Five insulated power packages in a mains supply lose 10, 7.5, 3, 3 and 3 W, and this part must carry that heat into air at 40 °C that flows along it; 30,000 a year. From the packages' mounting plane, the board's top and the front end, their M3 screws sit 20 mm up at 12, 30, 42.5, 55 and 67.5 mm along, the tallest package reaches 25.5 mm up, and their leads enter the board from 3 mm in front of the plane. Two M3 screws come up through the board 23 mm behind the plane, at 5 and 70 mm along; there is room 34 mm up, 32 mm behind and 14 mm in front of the plane, and 78.7 mm along, up to the head of an earthed board screw, and the part is live at mains potential.

Air runs lengthwise, so every section can be the same: an extrusion of 6063-T6 aluminium, sawn to 75 mm, 3.7 mm short of the earthed screw, then drilled and tapped in a jig.

A spine 5 mm thick takes the package screws and spreads their heat. Behind it stand six fins, 25 mm long and 1.2 mm thick, with 3.3 mm gaps. Those narrow gaps need a proper heat-sink die. The top two fins also run 11 mm forward over the packages, starting 26.15 mm up, just above the tallest. In all there is about 0.033 m² of surface; for 26.5 W I estimate 85 °C, still to be tested.

A foot 4 mm thick takes the two board screws. Its front corner is cut back 1.5 mm, away from the soldered leads, since the metal is live. The top ends at 31.85 mm, about 2 mm short of the limit.

CAD program (FreeCAD, mm):

```python
"""Heat sink."""

import FreeCAD as App
import Part
from FreeCAD import Vector

SINK_X, SINK_Y, SINK_L, SPINE, FOOT = 18, 96, 75, 5, 4
FIN_T, FIN_L, FIN_PITCH, FINS, FIN_OVER = 1.2, 25, 4.5, 6, 11  # the top two fins run on over the devices
DEVICE_Z, BRIDGE_T, PACK_T = 20, 3.7, 2.7  # screw height, and what lies under its head
SINK_SCREWS = [(-5, SINK_Y + 5), (-5, SINK_Y + SINK_L - 5)]
CARD_X = -15.4
CARD_Y = 108
HEADER_OUT = 6.5
PARTS = {  # reference: kind, x, y
    "L1": ("filter", -2, 60), "L2": ("filter", 24, 60), "D1": ("bridge", SINK_X, 108), "L3": ("boost", 40, 132),
    "Q1": ("mosfet", SINK_X, 126), "D2": ("diode", SINK_X, 138.5), "C1": ("bulk", -34.4, 121),
    "Q2": ("mosfet", SINK_X, 151), "Q3": ("mosfet", SINK_X, 163.5), "L4": ("resonant", 37.5, 168),
    "T1": ("main", 22, 198), "T2": ("standby", -38, 198), "W1": ("plate", 40.5, 249),
    "J3": ("header", CARD_X - HEADER_OUT, CARD_Y),
}
DEVICES = {"D1": BRIDGE_T, "Q1": PACK_T, "D2": PACK_T, "Q2": PACK_T, "Q3": PACK_T}


def sink_section():
    """Spine against the devices at x = 0, a foot on the board that stands back from their pads, and fins toward -x."""
    zs = [DEVICE_Z + FIN_PITCH * (k - (FINS - 1) / 2) - FIN_T / 2 for k in range(FINS)]
    tip = -(SPINE + FIN_L)
    back = [(-1.5, 0), (tip, 0), (tip, FOOT), (-SPINE, FOOT)]
    for z in zs:
        back += [(-SPINE, z), (tip, z), (tip, z + FIN_T), (-SPINE, z + FIN_T)]
    front = []
    for z in reversed(zs[-2:]):
        front += [(0, z + FIN_T), (FIN_OVER, z + FIN_T), (FIN_OVER, z), (0, z)]
    front += [(0, 1.5), (-1.5, 1.5)]
    # the top fin is flush with the top of the spine, so there is no corner between them
    return back[:-1] + front[1:]


points = [Vector(x, 0, z) for x, z in sink_section()]
sink = Part.Face(Part.makePolygon(points + points[:1])).extrude(Vector(0, SINK_L, 0))
sink = sink.makeFillet(0.4, [e for e in sink.Edges if e.BoundBox.YLength > SINK_L / 2])

device_holes = [
    Part.makeCylinder(1.5, SPINE, Vector(0, PARTS[ref][2] - SINK_Y, DEVICE_Z), Vector(-1, 0, 0))
    for ref in DEVICES
]
screw_holes = [
    Part.makeCylinder(1.5, FOOT, Vector(x - SINK_X, y - SINK_Y, 0))
    for x, y in SINK_SCREWS
]

result = sink.cut(device_holes + screw_holes)
Part.show(result)
```
